Design the rear cover that protects a servo motor's encoder to IP65. Measure rearward from the joint plane. The motor offers a spigot 34.96 mm across and 2.5 long with an O-ring at its root, and four M1.6 threads, ±10.6 mm from the axis toward the outlet's side and ±17.9 mm across. Inside, a 32 mm circuit board lies at 14.1 to 15.1 mm, its socket reaches 18.3 mm, and loose wires lie out to 16.6 mm radius beside it. On one side a cable outlet needs a flat face 20 mm from the axis, two M2 threads 14 mm apart at 15.2 mm, and an opening 9.2 by 5.1 mm centred at 16.05 mm, with a gasket round it that lies between the threads. The room ends 22.5 mm from the axis and 35.5 mm back. The case runs near 95 °C. Yearly need: 20,000.

A thin cup with ears and a flat pad is a die-casting shape, and A380 stands the heat and takes small threads.

The seat is bored to 35 mm and 2.7 mm deep, so the rim meets the joint face before the spigot bottoms. Behind it the room starts at 34.3 mm across and narrows by 1.5° a side. Its floor lies 19.4 mm from the rim, which leaves 1.1 mm over the socket. The outside is 38.4 mm with 1° of draft, so the wall is 2 mm at the mouth of the room. The end is 1.6 mm thick, for 21 mm in all.

Two bars of ears, 3.2 mm thick, carry the four screws outside the O-ring. The outlet's pad runs the full length, so the die opens without a slide there. It is cast with up to 0.8 mm to spare and milled to 20 mm. Its M2 holes are blind, 3.3 mm deep, so they open no leak path.

CAD program (build123d, mm):

```python
"""Encoder cover.

The joint plane is z = 0 and the rear lies toward -z; x points to the cable outlet.
X_COVER and the outlet's "at" are places along the motor's axis, counted from its mounting face, negative to the rear.
"""

import math
from build123d import *

SIDE = 40
FLANGE_T = 7
FRAME_L = 37.5
HOUSING_L = 45
COVER_L = 21
X_FRAME = -FLANGE_T
X_HOUSING = X_FRAME - FRAME_L
X_COVER = X_HOUSING - HOUSING_L
LEAD_IN = 0.3
FIT = 0.02  # a corner this near to the cup's circle is blended
M1_6_CLEAR = 1.8
M2 = 2
SPIGOT_L = 2.5
FRONT_SPIGOT_D = 35
REAR_SPIGOT_D = FRONT_SPIGOT_D
COVER_D, COVER_DRAFT, COVER_EDGE_R, COVER_BLEND_R = 38.4, 1, 1.2, 1.5
COVER_EAR_T, COVER_EAR_W, COVER_EAR_H = 3.2, 24.4, 39
COVER_SCREW_AT = (10.6, 17.9)
PAD_W, PAD_STOCK = 21.6, 0.8
PAD_ROOT, BLEND_SUNK = 12, 0.05  # where the pad's foot ends in the cup, and how far under its skin a blend runs out
COVER_ROOM_D, COVER_END_T, COVER_ROOM_DRAFT = 34.4, 1.6, 1.5
CAP_SCREW_Y = 7
CAP_TAP_DEEP = 3.3  # blind, since the screws lie outside the gasket
LOOP_X = -0.85
LOOP_L = 5.1
LOOP_W = 9.2
SIGNAL_WIRE = 0.5
ENCODER_CAP = dict(at=-104.7, seat=SIDE / 2, front=11.7, high=9.3, edge=0.7, cable=6, inner=(9, -4.7, 5.05), turn=-25, spout=6,
                   slot=(0, LOOP_W), potted=4.4, ferrule=2.2, lay=0.7, core=SIGNAL_WIRE)
DOWN = (Align.CENTER, Align.CENTER, Align.MAX)


def tan(degrees):
    return math.tan(math.radians(degrees))


def outline(corners, plane=Plane.XY):
    """A face through corners (x, y), each rounded if it has a third number."""
    with BuildSketch(plane) as sketch:
        Polygon(*[c[:2] for c in corners], align=None)
        for x, y, radius in (c for c in corners if len(c) == 3):
            fillet(sketch.vertices().sort_by_distance((x, y, 0))[0], radius)
    return sketch.sketch


def section(corners):
    """Half a section (radius, z), to be revolved about z."""
    return outline(corners, Plane.XZ)


def cap_seat(cap, face):
    """The outlet's seat on the cover; face is the joint plane's place along the motor's axis."""
    return Plane((cap["seat"], 0, cap["at"] - face), x_dir=(0, 0, 1), z_dir=(1, 0, 0))


def lead_slot(cap, inset=0):
    y, wide = cap["slot"]
    with BuildSketch() as slot:
        with Locations((LOOP_X, y)):
            SlotOverall(max(LOOP_L, wide) - 2 * inset, min(LOOP_L, wide) - 2 * inset, rotation=90 * (wide > LOOP_L))
    return slot.sketch


def cap_holes(cap):
    """The lead slot and two screw holes under a cap."""
    with BuildPart() as holes:
        extrude(lead_slot(cap), amount=-SIDE / 8)
        with Locations((0, CAP_SCREW_Y), (0, -CAP_SCREW_Y)):
            Cylinder(M2 / 2, CAP_TAP_DEEP, align=DOWN)
    return holes.part


COVER_SCREWS = [(u * COVER_SCREW_AT[0], v * COVER_SCREW_AT[1]) for u, v in ((1, 1), (-1, 1), (-1, -1), (1, -1))]


def blended(wide, high, corner_r, at=0):
    """The outline of a bar that stands out of the cover's cup, with its sides blended into it."""
    with BuildSketch() as bar:
        Circle(COVER_D / 2 - BLEND_SUNK)
        with Locations((at, 0)):
            RectangleRounded(wide, high, corner_r)
        fillet([v for v in bar.vertices() if v.Y and abs(math.hypot(v.X, v.Y) - COVER_D / 2 + BLEND_SUNK) < FIT], COVER_BLEND_R)
    return bar.sketch


def cover_outside(pad_top):
    """The cover's cup with its ears and the pad for the encoder cap."""
    with BuildPart() as body:
        extrude(blended(pad_top, PAD_W, 0.8, pad_top / 2), amount=-COVER_L, taper=COVER_DRAFT)
        split(bisect_by=Plane.YZ.offset(PAD_ROOT))
        with BuildPart():
            with BuildSketch():
                Circle(COVER_D / 2)
            cup = extrude(amount=-COVER_L, taper=COVER_DRAFT)
            fillet(cup.edges().group_by(Axis.Z)[0], COVER_EDGE_R)
        extrude(blended(COVER_EAR_W, COVER_EAR_H, 1.6), amount=-COVER_EAR_T, taper=2 * COVER_DRAFT)
    return body.part


def cover_room(mouth):
    wall = lambda z: COVER_ROOM_D / 2 + z * tan(COVER_ROOM_DRAFT)
    floor = COVER_END_T - COVER_L
    return section([(0, floor), (wall(floor), floor, 1), (wall(mouth), mouth), (0, mouth)])


seat, deep = REAR_SPIGOT_D / 2, SPIGOT_L + 0.2
with BuildPart() as cover:
    add(cover_outside(SIDE / 2 + PAD_STOCK))
    split(bisect_by=cap_seat(ENCODER_CAP, X_COVER), keep=Keep.BOTTOM)  # the pad is milled flat
    revolve(cover_room(0), Axis.Z, mode=Mode.SUBTRACT)
    revolve(section([(0, -deep), (seat, -deep), (seat, -LEAD_IN), (seat + LEAD_IN, 0), (0, 0)]), Axis.Z, mode=Mode.SUBTRACT)
    with Locations(*COVER_SCREWS):
        Cylinder(M1_6_CLEAR / 2, COVER_EAR_T, align=DOWN, mode=Mode.SUBTRACT)
    add(cap_seat(ENCODER_CAP, X_COVER) * cap_holes(ENCODER_CAP), mode=Mode.SUBTRACT)

result = cover.part
```
